This cover closes the back of a robot's upright cabinet. Measure from the ground at the robot's middle: x toward the doors, y to the rear, z up.

The body's outline is 540 (x) by 740 (y) with corners of 100 radius. Below the cover a rim ends at z = 336; above it the top begins at z = 1,156. On the far side the next cover ends at y = 249.5. On the door side a door begins at x = 202 and swings outward, so keep about 5 mm from it. Visible seams elsewhere are 1 mm.

A 60 mm fan with a 56 mm opening blows into the space behind, and its air must leave at about z = 800. People lean on the cover, and it is wiped with disinfectant. Stiffeners and hooks are added inside later. Quantity: 200 a year.

The surface curves only one way, round upright axes, so a flat sheet can make it. I take 3 mm ABS in the final colour, routed flat with its slots by a 4 mm cutter and bent hot over a form. A laser would melt and discolour the edges, and burning ABS gives off hydrogen cyanide. At 200 a year that saves a full-height vacuum forming tool and any painting.

It runs from z = 337 to 1,155, which leaves the 1 mm seams. Round the far corner it bends through 90 degrees at 100 mm outside radius, and runs on flat for 19.5 mm to y = 250.5. That puts the seam on a flat face, where two edges are easy to line up. On the door side it follows the corner for only 15 degrees and ends at x = 197, 5 mm short of the door.

Twelve slots of 70 × 5 mm, in two columns round z = 800, open about 4,100 mm². The fan's opening is 2,460 mm², so the slots don't throttle it.

CAD program (CadQuery, mm):

```python
"""Rear cover. Bent hot round the far corner, and a little round the door-side one."""

import math
import cadquery as cq

HALF_W = 270
HALF_L = 370
CORNER = 100
CORNER_X = HALF_W - CORNER
WALL = 3
SEAM = 0.5
RIM_TOP = 336
CAP_Z = 1156
REAR_SEAM, REAR_WRAP = 250, 15  # where the rear cover ends on the far side, and its degrees round the door-side corner
VENT_L, VENT_W, VENT_PITCH, VENT_ROWS, VENT_Z = 70, 5, 10, 6, (215, 800)


def vents(z):
    """Two columns of air slots."""
    return (
        cq.Workplane("XZ", origin=(0, 0, z))
        .rarray(VENT_L + 2 * VENT_PITCH, VENT_PITCH, 2, VENT_ROWS)
        .slot2D(VENT_L, VENT_W)
        .extrude(-HALF_L)
    )


wrap = math.radians(REAR_WRAP)
across, along = math.sin(wrap), math.cos(wrap)
corner_y = HALF_L - CORNER

cover = (
    cq.Workplane("XY", origin=(0, 0, RIM_TOP + 2 * SEAM))
    # outer face, from the far side to the door side
    .moveTo(-HALF_W, REAR_SEAM + SEAM)
    .lineTo(-HALF_W, corner_y)
    .tangentArcPoint((-CORNER_X, HALF_L), relative=False)
    .lineTo(CORNER_X, HALF_L)
    .tangentArcPoint((CORNER_X + CORNER * across, corner_y + CORNER * along), relative=False)
    .line(along, -across)
    # and back along the inner face
    .line(-WALL * across, -WALL * along)
    .line(-along, across)
    .tangentArcPoint((CORNER_X, HALF_L - WALL), relative=False)
    .lineTo(-CORNER_X, HALF_L - WALL)
    .tangentArcPoint((-HALF_W + WALL, corner_y), relative=False)
    .lineTo(-HALF_W + WALL, REAR_SEAM + SEAM)
    .close()
    .extrude(CAP_Z - RIM_TOP - 4 * SEAM)
    .cut(vents(VENT_Z[1]))
)

result = cover
```
